A 2.1 kg battery is pushed by hand into its bay in an outdoor robot, and a guide on either side has to lead it in and keep it from rattling. The battery's case is 142.6 mm wide; 52 mm above its underside a lid widens it to 146. The bay's floor is 1.5 mm sheet with 4.5 mm holes for M4 screws from below, 77 mm to each side of the battery's middle, and 28 and 186 mm behind the guides' front ends. A knock of 3 g along the travel puts 62 N on one guide. Grit gets in, the case is painted, and nobody will grease anything. 1,000 guides a year cover both sides.

Dry metal guides would soon scratch the painted sides of the case, so these are acetal, which slides without grease and takes no harm from water. The shape is a plain bar, sawn from flat stock, then drilled and tapped.

It is 10 mm wide. Centred on the floor's holes, its inner face stands 72 mm from the battery's middle, against 71.3 mm of case: 0.7 mm of play a side. At 12 mm high it stays well below the lid. Upside down, the 146 mm lid won't pass the 144 mm between the guides, so the battery goes in the right way up only. The guides don't stop it from going in back to front.

The bar is 206 mm long. Its front end is one mitre cut, running back 14 mm across the width, which catches a battery offered up askew. The two M4 threads go straight through the plastic. As the bar is symmetrical in height, it fits either side when turned over.

The model, in CadQuery:

```python
"""Bay guide. The battery's case slides between two of these; its lid is too wide for them, so it goes in the right way up only."""

from math import radians, tan
import cadquery as cq

BAY_GUIDE = (10, 12)
BAY_GUIDE_Y = (94, 300)
BAY_SCREW_Y = (122, 280)
BAY_LEAD_IN = 55

(width, height), length = BAY_GUIDE, BAY_GUIDE_Y[1] - BAY_GUIDE_Y[0]
lead_in = width * tan(radians(BAY_LEAD_IN))

result = (
    cq.Workplane("XY")
    .polyline([(-width / 2, 0), (width / 2, lead_in), (width / 2, length), (-width / 2, length)])
    .close()
    .extrude(height / 2, both=True)
    .faces(">Z")
    .workplane(origin=(0, 0, 0))
    .pushPoints([(0, y - BAY_GUIDE_Y[0]) for y in BAY_SCREW_Y])
    .hole(4)
)
```
